- Joins a camera to a microscope tube and sets the focus once, at the factory.
- Datum: the camera's flange face; distances toward the microscope.
- Camera: 45 g, C-mount female thread (25.4 x 0.794). The male part may enter by 4 mm at most.
- Microscope tube: SM1 female thread (26.29 x 0.635), end face at 30, free thread down to 49.8, where a retaining ring sits.
- A bought SM1 lock ring, 3 mm thick, tightens against that end face.
- Adjustment of ±3 mm, for the scatter of the lenses' focal lengths.
- The light needs 18 mm clear at the inner end and narrows to an 8 mm image; no bright inner surfaces.
- 800 a year.

Both ends are threads on one axis, so this is a turned piece, in 6061 and anodised black against reflections. Shoulder and C-mount thread are cut together, which keeps the camera square.

The C-mount end is 3.8 mm long, just under the limit, with a 1.2 mm relief so that the 28 mm shoulder seats fully on the camera.

The other end carries 24 mm of SM1 thread. At nominal focus its tip lies at 44, so 14 mm is engaged and 5.8 mm remains before the retaining ring. Turned out by 3 mm it still holds by 11 mm. The thread also leaves room for the lock ring outside the microscope tube. One turn moves the camera by 0.635 mm, so a tenth of a turn is 0.06 mm, fine enough by hand.

A 20 mm bore clears the light and leaves at least 2.1 mm of wall at the thread reliefs.

The model, in CadQuery:

```python
"""Focus tube. Screws in the microscope tube's SM1 thread, 0.635 a turn, and is locked by a ring; its end is a C-mount male thread.

z is 0 at the camera's flange face and points into the camera, so distances toward the microscope are negative here.
"""

import cadquery as cq

RING_THREAD = (26.29, 0.635)
C_MOUNT = (25.4, 0.794)
FOCUS_D = 28
FOCUS_L = 44
FOCUS_THREAD_L = 24
FOCUS_BORE = 20
C_LENGTH = 3.8
C_RELIEF = 1.2


def turned(steps):
    """A round piece along z, from the diameter and height of each corner of its section."""
    return (
        cq.Workplane("XZ")
        .polyline([(d / 2, z) for d, z in steps])
        .close()
        .revolve(360, (0, 0, 0), (0, 1, 0))
    )


FOCUS_THREAD_Z = FOCUS_THREAD_L - FOCUS_L

d, c, relief = RING_THREAD[0], C_MOUNT[0], FOCUS_THREAD_Z + C_RELIEF

result = turned([
    (FOCUS_BORE, -FOCUS_L),
    (d - 1, -FOCUS_L),
    (d, 0.5 - FOCUS_L),
    (d, FOCUS_THREAD_Z),
    (d - C_RELIEF, FOCUS_THREAD_Z),
    (d - C_RELIEF, relief),
    (FOCUS_D, relief),
    (FOCUS_D, 0),
    (c - C_RELIEF, 0),
    (c - C_RELIEF, C_RELIEF),
    (c, C_RELIEF),
    (c, C_LENGTH - 0.5),
    (c - 1, C_LENGTH),
    (FOCUS_BORE, C_LENGTH),
])
```
